This lid closes the electrical bay of a low driverless tug and comes off for service, so few fasteners please. Coordinates: x from the centre plane, y back from the bumper face, z from the floor.

It lies on side flanges at z 277, and its top must be flush with its neighbours at z 280. The body is 350 mm wide. In front, a sloping panel ends at y 205; behind, the next cover begins at y 417.75. Keep about 1.5 mm of gap at both. M4 nuts sit in the flanges at x ±160, y 270. Under the rear seam runs a 3 mm rail, top at z 277, with two slots 48 mm wide at x ±93, from y 410 to 418. There is 14 mm free below the rail.

Carts pass close above, so nothing may stand proud. It bears no tow load. Hands touch its edges. 300 a year.

Flush with z 280 on flanges at z 277 means 3 mm sheet. I use S235, laser cut, with two tabs bent down at the rear edge.

The tabs drop into the rail's slots and locate the cover, so the seam needs no screws and two M4 at the front hold it. Each tab is 45 mm wide, with 1.5 mm of play at each side of its slot, and reaches 15 mm below the sheet, which is 12 mm past the rail. The sheet is notched beside each tab, so the bend doesn't tear into the edge.

The screw heads are countersunk to a 9 mm mouth; the cone is 2.1 mm deep and leaves a short land in 3 mm. The outline runs from y 206.5 to 416.25, for 1.5 mm gaps. Hands meet the edges, and the laser leaves them sharp, so all edges of its outline and tabs get a 0.3 mm chamfer, on both faces and ahead of powder coating.

The model, in CadQuery:

```python
"""Front cover. Two tabs at its rear edge drop into the seam rail.

x and y are the vehicle's; z = 0 is the sheet's underside, 277 above the floor.
"""

import cadquery as cq

wall_t = 3
countersink = {4: (4.8, 9)}  # hole and mouth for ISO 10642 heads
edge_break = 0.3  # taken off the cut edges that a hand meets, before powder coating

width = 350
nose_y = 205
seams, seam_gap = (417, 1050), 1.5
tab_x, tab_width, tab_drop = 93, 45, 18
front_cover_screws = [(-160, 270), (160, 270)]

edge = seams[0] - seam_gap / 2
front = nose_y + seam_gap

tab = (
    cq.Workplane("YZ")
    .moveTo(edge, wall_t - tab_drop)
    .lineTo(edge, -wall_t)
    .tangentArcPoint((edge - 2 * wall_t, wall_t), relative=False)
    .lineTo(edge - 4 * wall_t, wall_t)
    .lineTo(edge - 4 * wall_t, 0)
    .lineTo(edge - 2 * wall_t, 0)
    .tangentArcPoint((edge - wall_t, -wall_t), relative=False)
    .lineTo(edge - wall_t, wall_t - tab_drop)
    .close()
    .extrude(tab_width / 2, both=True)
    .faces("<X or >X or <Z")
    .edges()
    .chamfer(edge_break)  # both sides and the tip
)

notches = (
    cq.Workplane("XY")
    .pushPoints([(x, edge - 1.25 * wall_t) for x in (-tab_x, tab_x)])
    .rect(tab_width + 2 * wall_t, 2.5 * wall_t)
    .extrude(wall_t)
)

cover = (
    cq.Workplane("XY", origin=(0, front, 0))
    .box(width, edge - front, wall_t, centered=(True, False, False))
    .edges("|Z")
    .fillet(1)
    .cut(notches)
    .faces("<Z or >Z")
    .edges()
    .chamfer(edge_break)  # the outline, on both faces
)
for x in (-tab_x, tab_x):
    cover = cover.union(tab.translate((x, 0, 0)))

hole, mouth = countersink[4]
result = (
    cover.copyWorkplane(cq.Workplane("XY", origin=(0, 0, wall_t)))
    .pushPoints(front_cover_screws)
    .cskHole(hole, mouth, 90)
)
```
